A thin steel strip seals the top of a linear module. Where the carriage passes, the strip has to be lifted over it, and this part does the lifting.

It sits on a flat of the carriage, 34 × 34 mm, between two ledges. The flat has two 3 mm holes, 3.5 mm deep, at 8 mm either side of the middle along the travel. The strip is 31 mm wide and 0.1 mm thick. Its underside must crest 3.8 mm above the flat, bend no tighter than 45 mm radius, and leave at 16° on both sides. It presses down with 3 to 5 N and closes the part in, together with a cap.

The strip slides over it at up to 500 mm/s for 5,000 km, dry or lightly greased. Quantity: 1,000 a year.

Steel slides on this part for thousands of kilometres under a few newtons. Acetal suits that without lubrication, and a small mould gives the curved face at no extra cost per piece.

The top is a 45 mm radius drum, 3.8 mm high in the middle. At 16° the strip leaves it 12.4 mm from the crown. The guide is 30 mm long, so its ends lie 2.6 mm further out and never touch the strip. It is also 30 mm wide and supports nearly the full strip.

The underside is cored to a 1.6 mm wall under the crown, so that thick acetal does not sink and spoil the running face. The mould parts at the foot, away from that face. Two 2.8 mm pegs, 3 mm long, drop into the holes with 0.2 mm of play. They only locate it; strip and cap keep it down, so no screw is needed.

The part in CadQuery (millimetres):

```python
"""Strip guide."""

import math
import cadquery as cq

LEAD_IN = 0.4
DRAFT = 0.5  # on mouldings
BODY_H = 40.5
TABLE_W = 50
WEB_Z = 44.5
PEG_X = 8
PEG_D = 3
PEG_L = 3
PEG_PLAY = 0.2
STRIP_T = 0.1
ARCH_ANGLE, ARCH_FOOT_R, ARCH_CROWN_R, ARCH_STRAIGHT = 16, 60, 45, 13.5
ARCH_RADII = ARCH_FOOT_R + STRIP_T + ARCH_CROWN_R
ARCH_RISE = ARCH_RADII * (1 - math.cos(math.radians(ARCH_ANGLE))) + ARCH_STRAIGHT * math.sin(math.radians(ARCH_ANGLE))
GUIDE_L, GUIDE_W, GUIDE_WALL = 30, 30, 1.6  # the strip leaves its crown well before its ends


def crown(radius, top, width):
    """A drum across the travel, whose top lies at a height."""
    return cq.Workplane("XZ", origin=(0, 0, top - radius)).circle(radius).extrude(width / 2, both=True)


GUIDE_TOP = BODY_H + ARCH_RISE - WEB_Z

# cored from below
core = (
    cq.Workplane("XY")
    .placeSketch(cq.Sketch().rect(GUIDE_L - 4 * GUIDE_WALL, GUIDE_W - 2 * GUIDE_WALL).vertices().fillet(1))
    .extrude(GUIDE_TOP, taper=DRAFT)
    .intersect(crown(ARCH_CROWN_R - GUIDE_WALL, GUIDE_TOP - GUIDE_WALL, TABLE_W))
)

pegs = (
    cq.Workplane("XY", origin=(0, 0, -PEG_L))
    .pushPoints([(end * PEG_X, 0) for end in (-1, 1)])
    .circle((PEG_D - PEG_PLAY) / 2)
    .extrude(PEG_L + GUIDE_TOP - GUIDE_WALL)
)

guide = (
    cq.Workplane("XY")
    .placeSketch(cq.Sketch().rect(GUIDE_L, GUIDE_W).vertices().fillet(2))
    .extrude(2 * GUIDE_TOP, taper=DRAFT)
    .intersect(crown(ARCH_CROWN_R, GUIDE_TOP, TABLE_W))
    .cut(core)
    .union(pegs)
    .faces("<Z")
    .edges()
    .chamfer(LEAD_IN)
)

result = guide
```
